The plasma cleaner's vacuum pump stands apart and pulls through a KF25 hose. We need the end piece of the chamber's pump line. Take the port's face as datum.

- Hose side: KF25, 40 mm across and 3 mm thick at the rim, with a 15° clamping cone behind it. The centring recess is 26.2 mm wide and 2.5 mm deep. An O-ring seals on the face.
- Chamber side: a tube of 6061 aluminium, 25 mm outside and 22 mm inside. Its end stops 5 mm behind the face.
- Room: the part must pass a 42 mm hole in the rear panel. A collar round the tube begins 28.9 mm behind the face.

Someone will tug the hose sideways with 100 N. The pressure inside goes below 0.05 mbar, and hands meet the part at every hose change. We build 150 a year.

The part has to join a standard hose to a thin tube, tightly, and survive a 100 N tug. I turn it from 6061-T6, the tube's own alloy, so that the two can be welded.

The tube slides 15 mm into a 25.1 mm socket and stops on a ledge. The weld runs round the tube's end from inside, only 5 mm from the face, where a torch reaches it. The narrow gap in the socket then opens to the room. On the vacuum side it would hold air and release it slowly.

The hose's end is stiff, so the tug acts beyond the face; I allow 50 mm for it. At the weld the tug gives 100 N × 55 mm = 5500 N·mm. On the tube's section of 614 mm³ that is 9 MPa, and 6061 beside a weld still yields only at about 100 MPa.

The hub is 28 mm across, which leaves 1.45 mm round the socket. At 20 mm overall the part ends 8.9 mm short of the collar. The edges that hands meet are chamfered 0.3 mm on the lathe, because tumbling would mar the sealing face.

The model, in build123d:

```python
"""Pump flange."""

import math
from build123d import *

KF25 = (40, 26.2, 28, 22)
KF_RIM = 3
KF_RECESS = 2.5
KF_TAPER = 15
KF_EDGE = 0.3
PUMP_FLANGE_L = 20
PUMP_TUBE_D = 25
PUMP_SOCKET = 15
WELD_PLAY = 0.1
DOWN = (Align.CENTER, Align.CENTER, Align.MAX)
CUT = Mode.SUBTRACT


def turned(*profile):
    """A solid of revolution about z, from points (diameter, z)."""
    with BuildPart() as solid:
        with BuildSketch(Plane.XZ):
            with BuildLine():
                Polyline(*[(d / 2, z) for d, z in profile], close=True)
            make_face()
        revolve(axis=Axis.Z)
    return solid.part


def kf_flange(size, long):
    """A KF flange with its face on z = 0 and its tube up to long."""
    flange, recess, tube, bore = size
    back = KF_RIM + math.tan(math.radians(KF_TAPER)) * (flange - tube) / 2
    return turned((bore, KF_RECESS), (recess, KF_RECESS), (recess, 0), (flange, 0), (flange, KF_RIM), (tube, back), (tube, long), (bore, long))


with BuildPart() as flange:
    add(kf_flange(KF25, PUMP_FLANGE_L))  # KF25, for the pump's hose
    rim, recess, hub, bore = KF25
    handled = [(rim, 0), (rim, KF_RIM), (recess, 0), (bore, KF_RECESS), (hub, PUMP_FLANGE_L)]  # diameter and z of the edges that a hand meets
    chamfer([edge for edge in flange.edges().filter_by(GeomType.CIRCLE) if (round(2 * edge.radius, 1), round(edge.arc_center.Z, 1)) in handled], KF_EDGE)
    with Locations((0, 0, PUMP_FLANGE_L)):  # the tube stops in this socket, and is welded from inside
        Cylinder((PUMP_TUBE_D + WELD_PLAY) / 2, PUMP_SOCKET, align=DOWN, mode=CUT)

result = flange.part
```
